A lifting boom is a steel tube that pivots near its rear end, and a hydraulic rod pulls its tail down. A pair of these parts joins rod and tube. Positions are from the boom's pivot: forward and up are positive.

- Tube: underside at −50 mm, 80 wide with corners of radius 12, rear end at −450 mm including its cap.
- Rod pin: 25 mm, at −415 and −116 mm. The rod's eye is 25 mm thick and needs play on both sides.
- A keeper on the outer face holds the pin with an M8 screw, 40 mm above the pin's centre.
- Pull: 17.3 kN at most, shared by the pair, on a lever of up to 431 mm about the pivot. It repeats with every lift.
- A boss is welded through the tube at the pivot.
- 120 a year.

The pull has to get from a pin below the tube into its underside without a hard spot. I use a long flat rib, laser-cut from 12 mm S355 and welded along the tube.

Set 28 mm apart, the pair leaves the eye 1.5 mm each side. Their outer faces are then 26 mm from the middle, still on the flat of the tube, which ends at 28.

Each rib is 592 mm long. It runs past the pivot to 142 mm ahead, so the end of its weld is clear of the boss, where bending peaks. Its depth tapers forward from the pin. Round the pin there is a 35 mm radius. Half the pull on 25 × 11 mm of hole is about 31 N/mm².

The pin holes of a pair are reamed in line after welding. A 1 mm chamfer leads the pin in.

The part in CadQuery (millimetres):

```python
"""Tail rib."""

import cadquery as cq

UPPER_H = 100
LUG_X, LUG_Z, LUG_R = -415, -116, 35  # the rod's pin on the tail
RIB_T = 12
RIB_FRONT = 142
RIB_DEEP = 33
PIN_LEAD = 1
RAM_PIN = 25
KEEPER_SCREW = 40


def corner(point):
    """The upright edge at that corner of the profile."""
    return cq.selectors.NearestToPointSelector((*point, RIB_T / 2))


top, toe, throat = -UPPER_H / 2, (RIB_FRONT, -UPPER_H / 2 - RIB_DEEP), (LUG_X + LUG_R, LUG_Z)
rib = (
    cq.Workplane("XY")
    .moveTo(LUG_X - LUG_R, LUG_Z)
    .lineTo(LUG_X - LUG_R, top)
    .lineTo(RIB_FRONT, top)
    .lineTo(*toe)
    .lineTo(*throat)
    .threePointArc((LUG_X, LUG_Z - LUG_R), (LUG_X - LUG_R, LUG_Z))
    .close()
    .extrude(RIB_T)
)
rib = rib.edges("|Z").edges(corner(toe)).fillet(20)
rib = rib.edges("|Z").edges(corner(throat)).fillet(10)

# A pin's hole, and the tapped hole of its keeper's screw.
rib = (
    rib.faces(">Z")
    .workplane(origin=(0, 0, RIB_T))
    .pushPoints([(LUG_X, LUG_Z)])
    .hole(RAM_PIN)
    .pushPoints([(LUG_X, LUG_Z + KEEPER_SCREW)])
    .hole(8)
)

# Chamfers the mouth of the pin's hole, on the side that the pin comes from.
rib = (
    rib.faces(">Z")
    .edges("%CIRCLE")
    .edges(cq.selectors.NearestToPointSelector((LUG_X, LUG_Z, RIB_T)))
    .chamfer(PIN_LEAD)
)

result = rib
```
